An M.2 SSD is pressed flat onto a board and must stay there until a fingernail frees it. This part slides on a fixed base and does the holding.

Datum: board top, centre of the card's 3.5 mm notch; y towards the card.
- The card's top is at z = 3.3 and its notch bottom at y = 1.75. Cover it by at least 0.8 mm at rest and free it fully within a 1.5 mm stroke towards -y.
- The card, coming down, must push the part aside by itself.
- Base: rail 5.1 mm wide, z = 1.3 to 2.5, on a keel 3.5 mm wide. Wings at the rail's height start at y = -2.4 and stop the part at rest. A central slot is 1.1 mm wide. A half-round post of 1.45 mm radius stands in the card's notch, from y = 0 to 1.45, with its top at z = 3.33.
- Board slots with round ends, 1.4 mm wide at x = ±2.35, run from y = -4.9 to -0.2 and may end the stroke.
- Spring: 1.7 mm outside, axis at z = 0.9, rear end at y = -1.3; 1.5 to 4.2 N.
- V-0 plastic, 30,000 a year.

PA6 V0 slides well and is tough enough for a small nose that cards strike. The mould opens along the direction of travel, which leaves the lips and the guide free of side cores.

The nose reaches y = 2.8, so it covers the card by 1.05 mm. The 1.5 mm stroke frees it with 0.45 mm over. Its underside rises with the draft and is 0.1 mm above the card and 0.05 mm above the base's post, which bears the nose while a card presses on the ramp.

The ramp leans 38° from upright. At the top it has fallen back to y = 1.47, 0.28 mm short of the notch's bottom, so a descending card always lands on the slope. It is rounded like the notch and is met on the centre line.

Lips under rail and wings are 5.4 mm long, to limit tipping. A 1 mm wide tab on each drops into a board slot and ends the stroke. The 0.9 mm blade takes the spring's push on the centre line. A ridge up to z = 5.4 gives the fingernail its hold.

The model, in FreeCAD:

```python
"""Clip."""

import math
import FreeCAD as App
import Part
from FreeCAD import Vector

DRAFT = 0.5
CARD_Z = 2.5
CARD_T = 0.8
CLIP_Y = (-4.8, -2.4)
CLIP_HALF = 3.45
CLIP_PLAY = 0.1
ROOF_END, ROOF_TOP, RIDGE_Y, CLIP_TOP, SOLE_Z = -0.4, 4, -3.4, 5.4, 0.3
NOSE_HALF, NOSE_TIP, NOSE_Z, NOSE_LAND, RAMP = 1.6, 2.8, CARD_Z + CARD_T + 0.05, 0.35, 38  # the ramp's angle is from the upright
RAIL_HALF = 2.55
RAIL_Z = 1.3
WING_END = 0.6
KEEL_HALF = 1.75
BLADE_HALF = 0.45
LIP_X = (KEEL_HALF + CLIP_PLAY, 2.85)
TAB_Y = (-3.2, -0.8)
TAB_Z = -0.8
CLIP_SPRING_Y = (-5.6, -1.3)
CLIP_SPRING_D = 1.7
TOL = 1e-4


def block(x, y, z):
    """A box between three pairs of limits."""
    return Part.makeBox(x[1] - x[0], y[1] - y[0], z[1] - z[0], Vector(x[0], y[0], z[0]))


def round_top(shape, z, radius):
    """Fillet the two long edges at the top of a block."""
    edges = [
        e for e in shape.Edges
        if abs(e.CenterOfMass.z - z) < TOL and abs(abs(e.CenterOfMass.x) - CLIP_HALF) < TOL
    ]
    return shape.makeFillet(radius, edges)


def nose_section(y, inset):
    """Outline of the nose at y, with all its sides moved in by inset."""
    lean = math.atan(0.35 / (top - NOSE_Z))
    radius = 0.8 - inset
    # Centre of the corner's arc
    cz = top - 0.8
    cx = NOSE_HALF - (cz - NOSE_Z) * math.tan(lean) - 0.8 / math.cos(lean)
    foot = NOSE_HALF - inset * (math.tan(lean) + 1 / math.cos(lean))

    def on_arc(side, angle):
        return Vector(side * (cx + radius * math.cos(angle)), y, cz + radius * math.sin(angle))

    middle = (lean + math.pi / 2) / 2
    left, right = Vector(-foot, y, NOSE_Z + inset), Vector(foot, y, NOSE_Z + inset)
    right_low, right_mid, right_high = [on_arc(1, a) for a in (lean, middle, math.pi / 2)]
    left_low, left_mid, left_high = [on_arc(-1, a) for a in (lean, middle, math.pi / 2)]
    return Part.Wire([
        Part.LineSegment(left, right).toShape(),
        Part.LineSegment(right, right_low).toShape(),
        Part.Arc(right_low, right_mid, right_high).toShape(),
        Part.LineSegment(right_high, left_high).toShape(),
        Part.Arc(left_high, left_mid, left_low).toShape(),
        Part.LineSegment(left_low, left).toShape(),
    ])


def tongue(end, z):
    """Flat outline with a round end that reaches to y = end."""
    back, start = end - 10, end - tip_r
    return Part.Wire([
        Part.LineSegment(Vector(-tip_r, back, z), Vector(tip_r, back, z)).toShape(),
        Part.LineSegment(Vector(tip_r, back, z), Vector(tip_r, start, z)).toShape(),
        Part.Arc(Vector(tip_r, start, z), Vector(0, end, z), Vector(-tip_r, start, z)).toShape(),
        Part.LineSegment(Vector(-tip_r, start, z), Vector(-tip_r, back, z)).toShape(),
    ])


(front, rear), roof, leg, lip = CLIP_Y, CARD_Z + CLIP_PLAY, RAIL_HALF + CLIP_PLAY, RAIL_Z - CLIP_PLAY
top, land, tip_r = CLIP_TOP, NOSE_Z + NOSE_LAND, NOSE_HALF + 0.05

# Nose: it reaches past the card's 3.5 notch, and its ramp is round like the notch, so the card meets it on the centre line
nose_end = NOSE_TIP + 0.1
inset = (nose_end - RIDGE_Y) * math.tan(math.radians(DRAFT))
nose = Part.makeLoft([nose_section(RIDGE_Y, 0), nose_section(nose_end, inset)], True, True)
rise = top + 0.1 - land
ramp = Part.makeLoft(
    [tongue(NOSE_TIP, land), tongue(NOSE_TIP - rise * math.tan(math.radians(RAMP)), land + rise)],
    True,
    True,
)
tip = Part.Face(tongue(NOSE_TIP, roof)).extrude(Vector(0, 0, land - roof))
nose = nose.common(tip.fuse(ramp))

# Finger ridge, roof and legs
ridge = block((-CLIP_HALF, CLIP_HALF), (front, RIDGE_Y), (SOLE_Z, top)).cut(
    block((-leg, leg), (front, RIDGE_Y), (SOLE_Z, roof))
)
ridge = round_top(ridge, top, 0.9)
outline = [
    e for e in ridge.Edges
    if abs(e.CenterOfMass.y - front) < TOL
    and (abs(e.CenterOfMass.x) > CLIP_HALF - TOL or e.CenterOfMass.z > roof + TOL)
]
ridge = ridge.makeFillet(0.3, outline)
cover = round_top(block((-CLIP_HALF, CLIP_HALF), (RIDGE_Y, ROOF_END), (roof, ROOF_TOP)), ROOF_TOP, 0.4)
side = block((leg, CLIP_HALF), (RIDGE_Y, rear), (SOLE_Z, roof)).multiFuse([
    # Lip that runs under rail and wing, with a tab for the board's slot
    block(LIP_X, (front, WING_END), (SOLE_Z, lip)),
    block(LIP_X, TAB_Y, (TAB_Z, SOLE_Z)),
])

# Blade that the spring pushes
seat, over = CLIP_SPRING_Y[1], CLIP_SPRING_D + 0.15
points = [(front, roof), (front + 1, over), (seat, over), (seat, 0.2), (ROOF_END, 0.2), (ROOF_END, roof), (front, roof)]
blade = Part.Face(Part.makePolygon([Vector(-BLADE_HALF, y, z) for y, z in points])).extrude(
    Vector(2 * BLADE_HALF, 0, 0)
)

result = ridge.multiFuse([
    cover,
    nose,
    side,
    side.mirror(Vector(0, 0, 0), Vector(1, 0, 0)),
    blade,
]).removeSplitter()
Part.show(result)
```
